- Stands behind the seam between a door and a fixed corner cover on a mobile robot. It holds the cover and gives the door's lock something to grip.
- Measure u from the lock's axis towards the corner, and z from the shelf it stands on.
- Lock: z 34, with a nut 31 mm across corners. Its cam reaches u 32, is 16 mm wide and closes 6.8 mm behind the door's outer face. Door and cover are 1.5 mm sheet.
- Corner cover: starts at u 54 on the robot's sides and u 61 on its ends. Side covers need M5 screws at u 75 and 101, z 61. End covers have an M5 weld stud at u 88, z 23, with a 6.5 mm flange.
- Door tops fold inward. The bend leaves flat skin up to z 73 on the sides and z 68 on the ends.
- The 4 mm shelf has a slot for u 73 to 103.
- Loads: the cam's pull and knocks on the covers.
- 2,400 a year, one design for all places.

With 2,400 a year and two kinds of seam, I want one flat plate that fits both. It is laser cut from 5 mm S235, 90 mm wide and 73 mm high. The thickness fills the lock's grip behind a 1.5 mm door, with 0.3 mm left for powder, and gives an M5 thread six turns.

The plate starts at u 23. That clears the lock's nut by 7 mm and still puts 9 mm of steel under the cam.

It has both sets of fixings: two M5 threads at z 61 for the side covers, and a 7 mm hole at u 88, z 23 that passes the flange of the end covers' stud. Up to u 61 the top steps down to z 68, so the lower end doors can hook over it. On the sides the step does no harm.

A tab 30 mm long and 3 mm deep drops into the shelf's slot and places the bracket for welding.

The part in build123d (millimetres):

```python
"""Band bracket. Backs a seam of the upper band: a corner band is screwed to it, and a door's cam turns behind it."""

from build123d import *

HEIGHT = 320
SEAM_X = 210
SEAM = 1
BAND_Z = 231
SKIN = 1.5
SKIN_R = 2
BAR = 4
DECK_T = 5
TAPPED_T = 5
CHANNEL_T = 5
DECK_Z = HEIGHT - DECK_T
DECK_GAP = 1.5  # the loaded deck stays clear of the covers
BAND_TOP = DECK_Z - DECK_GAP
END_LOCK = 150
STUD_HOLE = 7
BRACKET_FROM, BRACKET_W, BRACKET_TOP, BAND_SCREWS, BAND_SCREW_Z, BAND_STUD, BAND_STUD_Z = 23, 90, BAND_TOP - SKIN - SKIN_R, (75, 101), 298, 88, 260  # u from the lock
SHELF_UNDER = BAND_Z + 2
SHELF_Z = SHELF_UNDER + BAR
TAB = 30
CUT = Mode.SUBTRACT


def rect(x0, x1, y0, y1, r=0, mode=Mode.ADD):
    """A rectangle by its edges, in the open sketch."""
    with Locations(((x0 + x1) / 2, (y0 + y1) / 2)):
        if r:
            RectangleRounded(abs(x1 - x0), abs(y1 - y0), r, mode=mode)
        else:
            Rectangle(abs(x1 - x0), abs(y1 - y0), mode=mode)


def span(middle, long=TAB):
    return middle - long / 2, middle + long / 2


def holes(spots, d):
    """Round holes in the open sketch."""
    with Locations(*spots):
        Circle(d / 2, mode=CUT)


with BuildPart() as bracket:
    with BuildSketch(Plane.XZ):
        rect(BRACKET_FROM, BRACKET_FROM + BRACKET_W, 0, BRACKET_TOP - SHELF_Z)
        rect(0, SEAM_X + SEAM - END_LOCK, BRACKET_TOP - CHANNEL_T - SHELF_Z, DECK_Z, mode=CUT)  # the end doors hook over this step
        rect(*span(BAND_STUD), 1 - BAR, 0)
        holes([(u, BAND_SCREW_Z - SHELF_Z) for u in BAND_SCREWS], 5)
        holes([(BAND_STUD, BAND_STUD_Z - SHELF_Z)], STUD_HOLE)
    extrude(amount=TAPPED_T / 2, both=True)

result = bracket.part
```
